- Keeps a row of battery blocks from rattling under a sheet-steel lid.
- Gap between blocks and lid: 6.6 mm, or 5.6 to 7.6 with the blocks' tolerance.
- One design serves two rows, and must touch all five blocks in each. Along the case, one row runs from 22 to 559 mm, its end blocks being 101 long; the other runs from 30 to 480 mm, in blocks of 90.
- The lid hangs on small hooks and is slid on by hand over 7 mm, so the push should stay under 50 N a row.
- Insulating film covers the lid's middle; up to 30 mm of width is free over each row.
- Flame-retardant. 60,000 a year, two in each product.

A light push over a long row calls for a soft, narrow strip. Foam of 5 kPa, 15 mm wide and 440 long, gives 33 N. A firm foam of 70 kPa would give 460 N on the same area, and the lid couldn't be slid on by hand.

The strip is 10 mm thick and is squeezed by 34% in the nominal gap. Across the blocks' tolerance that becomes 24 to 44%, so it never comes loose.

The length suits both rows: it stays within the 450 mm row, and on the longer one, centred, it still covers about 50 mm of each end block.

It is cut from self-adhesive, flame-retardant sheet on a steel-rule die and stuck to the lid, which carries it into place.

The model, in CadQuery:

```python
"""Lid pad."""

import cadquery as cq

LID_PAD, LID_PAD_T = (15, 440), 10  # soft foam, 5 kPa
size = LID_PAD
thick = LID_PAD_T
corner = 2

result = (
    cq.Workplane("XY")
    .rect(*size)
    .extrude(thick)
    .edges("|Z")
    .fillet(corner)
)
```
